- Stiffens a 1.57 mm circuit board from behind and takes heat from a chip there.
- Datum: midway between the four clamps, on the board's back face. X runs lengthwise.
- Load: clamps at X ±53, Y ±25.5 mm pull the board forward while up to 36 N pushes its middle back. Bow at most 0.4 mm.
- Mounts: four M2 threaded spigots at X ±46.75, Y ±25.5 mm, ending 0.45 mm behind the board.
- Chip: 15 mm square, 1.3 mm high, at X −9.15, Y −11.25 mm; 1.8 W, through a 0.5 mm soft pad that should be squeezed by about a fifth.
- Taller converter parts lie within X 8 to 25, Y −14 to 5 mm. Other parts, all within Y ±20 mm, are at most 1.3 mm high.
- Live tracks elsewhere, except 2.5 mm bare spots at X ±21, Y ±25.5 mm.
- Room: X ±60, Y ±28.5 mm, 2.67 mm deep.
- 20,000 a year.

Stiffness has to come from 2.67 mm of depth. I treat board and plate as beams side by side over 106 mm, with all 36 N at mid-span. A flat 0.8 mm steel sheet has 2.4 mm⁴, and with the board it would bow about 1 mm. Bent into a hat 2.05 mm deep, the same sheet has about 11 mm⁴ even through its opening, and the bow falls to about 0.34 mm. The same hat in aluminium would give over 0.7 mm, so it is galvanised steel.

The plate is 100 x 56.5 mm, long enough to reach all four spigots, with 2.4 mm holes for M2 screws. Its flanges stand 0.45 mm off the tracks. Half-sheared pips of that height, 2 mm across, meet the bare spots and support the flanges between the spigots.

Inside, the crown is 1.7 mm from the board: 0.4 mm over the chip, which squeezes the pad by a fifth. The tall converter parts stand in an 18 x 20 mm opening. Its corner radii are 1 mm, which leaves 0.3 mm at the corners of the converter's space. Radii of 2 mm, as on the plate's outer corners, would reach 0.1 mm into that space, where a part would touch the steel. A progressive die makes it all, with inside bends of one thickness.

CAD program (FreeCAD, mm):

```python
"""Back plate. A hat section, z from the outside of its crown toward the board."""

from math import radians, tan
import FreeCAD as App
import Part
from FreeCAD import Vector

CLAMP_DY = 51
REST_DX = 93.5
RESTS = [(i * REST_DX / 2, j * CLAMP_DY / 2) for i in (-1, 1) for j in (-1, 1)]
BACK_L, BACK_W, BACK_T, BACK_H, BACK_R, BACK_HOLE = 100, 56.5, 0.8, 2.5, 2, 2.4
BACK_GAP, BACK_KNEE, BACK_SLOPE, BACK_BEND = 0.45, 22.6, 40, 0.8  # its flanges stand clear of the tracks, on the four threaded spigots and on four pips
BACK_RISE = BACK_H - BACK_T - BACK_GAP
CROWN_Y = BACK_KNEE - BACK_RISE / tan(radians(BACK_SLOPE))
MITRE = BACK_T / 2 * tan(radians(BACK_SLOPE / 2))
PIP_D, PIP_DX = 2, 42
PIPS = [(i * PIP_DX / 2, j * CLAMP_DY / 2) for i in (-1, 1) for j in (-1, 1)]
OPENING_AT = (16.5, -4.5)
OPENING_L = 18
OPENING_W = 20
OPENING_R = 1  # clears the corners of the converter's space


def bend_edges(shape):
    return [
        e for e in shape.Edges
        if e.BoundBox.XLength > BACK_L - 1 and abs(e.CenterOfMass.y) < BACK_KNEE + 1
    ]


def upright_edges(shape):
    return [e for e in shape.Edges if e.BoundBox.XLength < 0.01 and e.BoundBox.YLength < 0.01]


half = [
    (CROWN_Y + MITRE, 0),
    (BACK_KNEE + MITRE, BACK_RISE),
    (BACK_W / 2, BACK_RISE),
    (BACK_W / 2, BACK_RISE + BACK_T),
    (BACK_KNEE - MITRE, BACK_RISE + BACK_T),
    (CROWN_Y - MITRE, BACK_T),
]
outline = half + [(-y, z) for y, z in half[::-1]]
points = [Vector(-BACK_L / 2, y, z) for y, z in outline]
plate = Part.Face(Part.makePolygon(points + points[:1])).extrude(Vector(BACK_L, 0, 0))

# Bends: the inside radius, then the outside one
top = BACK_RISE + BACK_T
inside = [e for e in bend_edges(plate) if 0.1 < e.CenterOfMass.z < top - 0.1]
plate = plate.makeFillet(BACK_BEND, inside)
outside = [e for e in bend_edges(plate) if not 0.1 < e.CenterOfMass.z < top - 0.1]
plate = plate.makeFillet(BACK_BEND + BACK_T, outside)

# Corners, screw holes and opening
plate = plate.makeFillet(BACK_R, upright_edges(plate))
holes = [Part.makeCylinder(BACK_HOLE / 2, BACK_H, Vector(x, y, 0)) for x, y in RESTS]
opening = Part.makeBox(
    OPENING_L,
    OPENING_W,
    BACK_H,
    Vector(OPENING_AT[0] - OPENING_L / 2, OPENING_AT[1] - OPENING_W / 2, 0),
)
opening = opening.makeFillet(OPENING_R, upright_edges(opening))
plate = plate.cut(holes + [opening])

# Pips, pressed out of the flanges
pips = [Part.makeCylinder(PIP_D / 2, BACK_GAP, Vector(x, y, BACK_H - BACK_GAP)) for x, y in PIPS]
plate = plate.fuse(pips).cut([p.translated(Vector(0, 0, -BACK_T)) for p in pips])

result = plate.removeSplitter()
Part.show(result)
```
